The shaft takes a turret's drive and passes it to a bevel gear inside a tool holder. Heights are from the turret's seating face, positive toward the driver; mm.

- Driver: slot for a tang 6 thick and 13 wide, ending at 87. The tang may arrive slightly out of line.
- Lip seal on 20 diameter, 51.5 to 58.5; its housing ends at 59.
- Bearing 17 bore, 43 to 50.
- Loose sleeve, 17.1 bore, 1.6 to 43.
- Bearing pair 15 bore, -20.4 to 1.6, then a 2 mm shim.
- Bevel gear 15 bore, -39.9 to -22.4, with a 5 x 5 x 14 key.
- M12 x 1 lock nut, 8 wide, below the gear. It clamps the whole stack.
- The shaft enters from the driver's end. Nothing may reach below -48.
- 20 N m, both ways, up to 6,000 rpm.
- 240 a year.

Everything is clamped from one end, so the diameters fall in order from the top: 20 at the seal, 17, 15, then the M12 thread. The step from 20 to 17 at height 50 is the shoulder that the lock nut pulls against. Cones between the seats lead the shaft into the sleeve and bearings.

The tang is the weakest place. Its 6 mm section sees 20,000 / (0.25 × 12.5 × 6²) = 178 MPa in torsion, and the load reverses. It therefore grows out of a root 7.5 thick through 1 mm fillets. A lead-in of 1 mm at 30 degrees on both flats turns it into line with the slot.

Tang, seal track and seats all need a hard surface over a tough core. The shaft is turned from 16MnCr5, its keyway milled, then case-hardened and ground, with the thread kept soft. Reliefs 1.5 wide give wheel and thread tool their run-out. A 27 mm collar, 60 to 77, joins seal journal and tang.

The part in FreeCAD (millimetres):

```python
"""Input shaft."""

import math

import FreeCAD as App
import Part
from FreeCAD import Vector

NECK_Z = 101
SPINDLE_X, SPINDLE_Z = 27, 26
MODULE = 1.5
TEETH = 26
HUB_FRONT = 17
HUB_END = 34.5
GEAR_BORE, GEAR_SEAT = 15, 14.99
KEY_W = 5
KEY_DEPTH = 3
KEYWAY_R = 1.6
KEY_L = 14  # square-ended, and all of it in the hub
LAY_Z = SPINDLE_Z + math.sqrt((MODULE * TEETH) ** 2 - SPINDLE_X**2)
RELIEF_W, RELIEF_DEPTH = 1.5, 0.25  # run-out of the grinding wheel at a shoulder
INPUT_BEARING, TOP_BEARING, TOP_SEAL = (15, 35, 11), (17, 30, 7), (20, 30, 7)  # 7202 B, 6903
SHIM_T = 2
INPUT_LOCK = (12, 22, 8)
FLANGE_T = 10
FACE_Z = NECK_Z + FLANGE_T
APEX = LAY_Z - FACE_Z
INPUT_PAIR_Z = APEX + HUB_END + SHIM_T
INPUT_PAIR_TOP = INPUT_PAIR_Z + 2 * INPUT_BEARING[2]
TOP_BEARING_Z = 43
COLLAR_D, COLLAR_Z, COLLAR_TOP = 27, 60, 77
TANG_T, TANG_D, TANG_TOP = 6, 13, 87  # flat drive, as DIN 1809
TANG_ROOT_T, TANG_ROOT_D, TANG_ROOT_Z = 7.5, 14, 80.5
TANG_FILLET, TANG_LEAD, TANG_LEAD_ANGLE = 1, 1, 30  # the lead-in turns the train into line with the turret's slot
INPUT_END = APEX + HUB_FRONT - INPUT_LOCK[2]
INPUT_LAND = TOP_BEARING_Z + TOP_BEARING[2]
INPUT_STEP = APEX + HUB_FRONT + 0.5  # it lies inside the gear, clear of the lock nut
INPUT_JOURNALS = [(GEAR_SEAT, INPUT_PAIR_Z - 1), (INPUT_BEARING[0], INPUT_PAIR_Z), (INPUT_BEARING[0], INPUT_PAIR_TOP + 2),
                  (TOP_BEARING[0], INPUT_PAIR_TOP + 5), (TOP_BEARING[0], INPUT_LAND)]  # the cones lead into bearings and sleeve
INPUT_LOWER = [(INPUT_LOCK[0], INPUT_END, 0.7), (INPUT_LOCK[0], INPUT_STEP), (GEAR_SEAT, INPUT_STEP, 0.3), *INPUT_JOURNALS,
               (TOP_SEAL[0], INPUT_LAND, 0.5), (TOP_SEAL[0], COLLAR_Z), (COLLAR_D, COLLAR_Z, 0.3)]
INPUT_UPPER = [(TANG_D, TANG_TOP, 0.5), (TANG_D, TANG_ROOT_Z), (TANG_ROOT_D, TANG_ROOT_Z), (TANG_ROOT_D, COLLAR_TOP), (COLLAR_D, COLLAR_TOP, 0.4)]
INPUT_GROOVES = [(10.4, INPUT_STEP - RELIEF_W, INPUT_STEP), (TOP_BEARING[0] - 2 * RELIEF_DEPTH, INPUT_LAND - RELIEF_W, INPUT_LAND)]
INPUT_KEYWAY = APEX + HUB_END - KEY_L, APEX + HUB_END


def chamfered(corners):
    """The points (radius, z) of a turned section, with its chamfers worked in."""
    points = [Vector(c[0] / 2, 0, c[1]) for c in corners]
    result = []
    for k, (corner, p) in enumerate(zip(corners, points)):
        ends = (points[k - 1], points[(k + 1) % len(points)])
        result += [p + (q - p).normalize() * corner[2] for q in ends] if len(corner) > 2 else [p]
    return result


def turned(*corners):
    """Revolves a section about z."""
    points = chamfered(corners)
    section = Part.Face(Part.makePolygon(points + points[:1]))
    return section.revolve(Vector(0, 0, 0), Vector(0, 0, 1), 360)


def grooves(*sizes):
    return [turned((d, low), (d + 8, low), (d + 8, high), (d, high)) for d, low, high in sizes]


def keyway(low, high):
    """Its flanks run straight between the two heights."""
    slot = Part.makeBox(KEY_W + 2, KEY_W, high - low + 2 * KEYWAY_R,
                        Vector(GEAR_BORE / 2 - KEY_DEPTH, -KEY_W / 2, low - KEYWAY_R))
    return slot.makeFillet(KEYWAY_R, [e for e in slot.Edges if e.BoundBox.XLength > KEY_W])


def flat(t, z):
    """The space beside the tang, with a fillet at its root."""
    box = Part.makeBox(TANG_D, 2 * TANG_D, TANG_D, Vector(t / 2, -TANG_D, z))
    root = Vector(t / 2, 0, z)
    return box.makeFillet(TANG_FILLET, [e for e in box.Edges if (e.CenterOfMass - root).Length < 1e-6])


shaft = turned((0, INPUT_END), *INPUT_LOWER, *INPUT_UPPER[::-1], (0, TANG_TOP))
for groove in grooves(*INPUT_GROOVES):
    shaft = shaft.cut(groove)
shaft = shaft.removeSplitter().cut(keyway(*INPUT_KEYWAY))

ramp = TANG_LEAD / math.tan(math.radians(TANG_LEAD_ANGLE))
lead = Part.Face(Part.makePolygon([
    Vector(TANG_T / 2, -TANG_D, TANG_TOP - ramp),
    Vector(TANG_T / 2, -TANG_D, TANG_TOP),
    Vector(TANG_T / 2 - TANG_LEAD, -TANG_D, TANG_TOP),
    Vector(TANG_T / 2, -TANG_D, TANG_TOP - ramp),
])).extrude(Vector(0, 2 * TANG_D, 0))
side = flat(TANG_ROOT_T, COLLAR_TOP).multiFuse([flat(TANG_T, TANG_ROOT_Z), lead]).removeSplitter()
shaft = shaft.cut(side).cut(side.mirror(Vector(0, 0, 0), Vector(1, 0, 0)))

result = shaft.removeSplitter()
Part.show(result)
```
